The centre piece of a log grapple's universal joint is made of two tubes at right angles, each 42 mm in diameter and 94 mm long, with one axis 43 mm above the other. This part, used as a pair, joins them. The lower tube runs fore and aft, the upper one from side to side. A bracket's legs, 96 mm apart inside, straddle the ends of the upper tube, and another bracket's legs do the same at the lower tube. The joint hangs 13.5 kN from the upper tube without yield, and passes on the twist when the grapple is locked against turning. Mud and weather. 600 a year.

The tubes pass each other almost touching, 1 mm apart, so a block between them is impossible. Two plates outside the upper tube can hold both.

Each is flat 10 mm S355, laser cut. The lower tube goes through a 42.2 mm hole in both plates, which locates them. The upper tube lies between their inner faces, 42 mm apart, and touches each along a line. The plates end 4 mm above that tube's axis, so the line of contact falls on the plate and there is a groove to weld.

At the top the plate is 90 mm wide, for nearly the tube's full length of weld, and this clears the bracket's legs by 3 mm a side. It narrows downwards to a rounded foot, with 11 mm of metal under the hole. Beside the hole 26 mm of width remains: 6.75 kN / 264 mm² = 26 MPa. The wide stance of the two plates takes the twist.

The model, in CadQuery:

```python
"""Cross plate."""

import cadquery as cq

HEAVY = 10
GAP = 0.2
BOSS_D = 42
UPPER_PIN_Z, LOWER_PIN_Z = 822, 779

top = UPPER_PIN_Z - LOWER_PIN_Z + 4

plate = (
    cq.Workplane("YZ")
    .polyline([(27, -32), (45, top), (-45, top), (-27, -32)])
    .close()
    .extrude(HEAVY / 2, both=True)
    .edges("|X").edges("<Z").fillet(26)
    .edges("|X").edges(">Z").fillet(3)
    .faces(">X").workplane(origin=(0, 0, 0))
    .hole(BOSS_D + GAP)
)

result = plate
```
